- Job: carries the rear rotor bearing of a small ironless motor, behind its fixed ring magnet.
- Datum: the magnet's rear face, a ring from 6 to 15.8 mm diameter. Distances run rearward.
- A hollow aluminium stem comes through the magnet, 5.53 mm in diameter, and ends at 2.2 mm with a 0.3 mm lead-in.
- Bearing: 3 × 8 × 3 mm, from 2.5 to 5.5 mm, coaxial with the stem. Its inner ring is 4.4 mm outside and must turn free.
- A winding of 16.4 mm bore spins round the part, and a disc spins 0.7 mm behind the bearing.
- Load: up to 20 N forward in a dropped carton; little in running.
- The motor may reach about 100 °C inside.
- 3,000 a year.

The cup has to put the bearing on the stem's axis, so both bores must be true to each other. I turn it from aluminium 6061 bar and cut both in one chucking.

The front bore is 5.5 mm, a 0.03 mm press on the stem, which is aluminium too, so the fit doesn't loosen as the motor warms. The bore runs 2.5 mm deep and the stem stops 0.3 mm short of the bearing. The seat behind it is 7.99 mm and 3 mm deep, so the bearing ends flush and the disc stays clear. The shoulder between the bores backs only the outer ring, because 5.5 mm clears the 4.4 mm inner one.

A forward push passes through that shoulder into the magnet's face, not into the press fit. An outside of 11 mm leaves 1.5 mm of wall round the bearing and 2.7 mm to the winding. Lead-in chamfers of 0.3 mm start both the stem and the bearing.

The model, in CadQuery:

```python
"""Bearing cup."""

import cadquery as cq

EDGE = 0.2  # broken edge
LEAD_IN = 0.3  # chamfer at the mouths of both bores and on the outer rear edge
BEARING_FIT = 0.01  # interference of the bearing's outer ring in its seat, N7
MOTOR_BEARING = (3, 8, 3)  # MR83ZZ: bore, outside, width
CUP_D = 11
CUP_BORE = 5.5
CUP_GRIP = 2.5
CUP_LEN = CUP_GRIP + MOTOR_BEARING[2]

seat_d = MOTOR_BEARING[1] - BEARING_FIT
cup = (
    cq.Workplane("XY")
    .circle(CUP_D / 2)
    .extrude(CUP_LEN)
    .edges("<Z")
    .chamfer(EDGE)
    .edges(">Z")
    .chamfer(LEAD_IN)
    .faces(">Z")
    .workplane()
    .cboreHole(CUP_BORE, seat_d, MOTOR_BEARING[2])
    .faces("<Z")
    .edges(cq.selectors.RadiusNthSelector(0))
    .chamfer(LEAD_IN)
    .faces(">Z")
    .edges(cq.selectors.RadiusNthSelector(0))
    .chamfer(LEAD_IN)
)

result = cup
```
